A drag chain brings cables and hoses to the moving beam of a placement machine. Design the piece that holds the chain's moving end above the beam's left end; we build 150 a year.

Datum: the beam's left end, top face and rear face. The beam top has two M5 threads, 24 and 42 mm in from the end and 20 mm in front of the rear face. The beam wall is 12 mm thick. The chain's end bracket has a flat underside, 50 × 30 mm, which must sit 110 mm above the beam top. It is centred 31 mm outside the beam's end and has two M4 threads from below, 20 mm apart along the beam, 15 mm in front of the rear face.

Fixed posts stand 65 mm outside the beam's end. The chain and its lines load the part with about 1.5 kg, accelerated at 20 m/s² from front to rear.

The chain sits above and outside the beam, so the natural shape is a Z: a foot on the beam, an upright, and a tab that reaches outward. I cut it from 4 mm mild steel, 40 mm wide, with two bends of 4 mm inside radius, and zinc plate it.

The upright stands 2 mm inside the beam's end. The tab reaches 54 mm beyond that end, which leaves 11 mm to the posts. The foot is 50 mm long and takes both M5 screws clear of the bend.

The 40 mm width lies in the direction of travel, where the load is. 1.5 kg × 20 m/s² = 30 N at 110 mm gives 3.3 N·m and about 3 MPa in the upright. The weight, 15 N at 35 mm from the upright's middle, bends the thin way and adds about 5 MPa. The 30 N acts at the same 35 mm, so it also twists the upright: 1.05 N·m, or about 5 MPa of shear. Stiffness matters more than strength here.

CAD program (CadQuery, mm):

```python
"""Chain mast. The origin lies 520 mm right of the beam's left end, 100 mm in front of its rear face and 140 mm below its top; x runs right, y to the rear, z up."""

import cadquery as cq

SIDES = (-1, 1)
BRACKET_SHEET = 4
BEAM_Z = 990
BEAM_HALF = 520
BEAM_D = 100
BEAM_H = 140
Y_CHAIN_X = -551
Y_CHAIN_Z = 1010
Y_CHAIN_RISE = 230
METRIC = {4: 4.5, 5: 5.5}  # clearance holes

MAST_SCREWS = [(x, 80) for x in (-496, -478)]
CHAIN_SCREWS = [(Y_CHAIN_X + s * 10, BEAM_D - 15) for s in SIDES]

t = BRACKET_SHEET
top = Y_CHAIN_Z + Y_CHAIN_RISE - BEAM_Z - t
web = 2 - BEAM_HALF

# Bent sheet, inside radius one thickness
mast = (
    cq.Workplane("XZ", origin=(0, BEAM_D, 0))
    .moveTo(Y_CHAIN_X - 23, top)
    .lineTo(web - t, top)
    .tangentArcPoint((t, -t))
    .lineTo(web, BEAM_H + 2 * t)
    .tangentArcPoint((2 * t, -2 * t))
    .lineTo(-468, BEAM_H)
    .lineTo(-468, BEAM_H + t)
    .lineTo(web + 2 * t, BEAM_H + t)
    .tangentArcPoint((-t, t))
    .lineTo(web + t, top - t)
    .tangentArcPoint((-2 * t, 2 * t))
    .lineTo(Y_CHAIN_X - 23, top + t)
    .close()
    .extrude(BEAM_D - 60)
)

# Clearance holes
mast_holes = (
    cq.Workplane("XY", origin=(0, 0, BEAM_H))
    .pushPoints(MAST_SCREWS)
    .circle(METRIC[5] / 2)
    .extrude(t)
)
chain_holes = (
    cq.Workplane("XY", origin=(0, 0, top))
    .pushPoints(CHAIN_SCREWS)
    .circle(METRIC[4] / 2)
    .extrude(t)
)

result = mast.cut(mast_holes).cut(chain_holes)
```
